A robot's suction foot hangs on a polished 8 mm steel ball with a 4 mm neck. You design the ring that keeps the ball in its socket.

Heights are from the ball's centre, with the neck upward:
- Socket: a 12 mm bore, with a ledge at 1.0 mm from 10.7 mm diameter outward. Below the ledge lies an O-ring, which your part must keep in its groove.
- Above, a round-wire snap ring, 1 mm wire, sits half in the bore's wall with its centre at 3.5 mm. It must not creep out when the foot pulls.
- Neck: it ends in a 7 mm collar, and your ring is put on over that from above.

The foot must tilt 30° in every direction and stop softly there, without marking the neck. It may also turn. Allow for a pull of 92 N, the suction cup's rating at 60 kPa. Only the O-ring is greased. Indoor use, 12 pieces a year.

Against polished steel with little lubricant I choose acetal, which slides well and cannot scratch the ball or neck. At 12 a year it is turned from rod in one chucking, so bore and outside are concentric.

The outside is 11.95 mm, free to turn in the 12 mm bore. The ring stands from the ledge at 1.0 mm up to 3.2 mm, and its lower face closes the O-ring's groove.

Inside, a cone at 25° to the axis holds the ball, which can rise about 0.1 mm before it touches. It narrows to a 7.1 mm mouth, which passes over the 7 mm collar. The ball meets the cone along a circle of 7.25 mm diameter, 22.8 mm round. A pull of 92 N presses on it with 92 / sin 25° = 218 N, or 9.6 N per millimetre. With acetal's modulus of about 2.8 GPa the contact flattens to a band 0.25 mm wide. That makes 39 MPa on average and 49 MPa at its middle, below acetal's yield strength of about 65 MPa.

Above the mouth the bore flares at 31°. The tilted neck lies along the flare instead of on an edge. A 0.4 mm chamfer at the outer top edge meets the snap ring's wire, so a pull presses the wire outward into its groove.

The part in build123d (millimetres):

```python
"""Ankle cap. Its cone keeps the ball and its flare is the ankle's stop. It may turn in its bore; the cup's pull presses the snap ring outward by the chamfer."""

from math import radians, tan
from build123d import *

ANKLE_RANGE = 30
GLAND_W = 2
CAP_BORE, CAP_PLAY, CAP_TOP, CAP_EDGE = 12, 0.05, 3.2, 0.4
CAP_MOUTH_D, CAP_LAND, CAP_CONE = 7.1, (1.95, 2.1), 25


def half_section(*corners):
    """The half section of a round piece, from its (radius, height) corners."""
    with BuildSketch(Plane.XZ) as section:
        with BuildLine():
            Polyline(*corners, close=True)
        make_face()
    return section.sketch


CAP_LOW = GLAND_W / 2
CAP_D = CAP_BORE - CAP_PLAY
CAP_INSIDE = [  # down from the top: flare, mouth and cone
    (CAP_MOUTH_D / 2 + (CAP_TOP - CAP_LAND[1]) * tan(radians(ANKLE_RANGE + 1)), CAP_TOP), (CAP_MOUTH_D / 2, CAP_LAND[1]), (CAP_MOUTH_D / 2, CAP_LAND[0]),
    (CAP_MOUTH_D / 2 + (CAP_LAND[0] - CAP_LOW) * tan(radians(CAP_CONE)), CAP_LOW)]

with BuildPart() as cap:
    revolve(half_section(*CAP_INSIDE, (CAP_D / 2, CAP_LOW), (CAP_D / 2, CAP_TOP)), Axis.Z)
    chamfer(cap.faces().sort_by(Axis.Z)[-1].outer_wire().edges(), CAP_EDGE)

result = cap.part
```
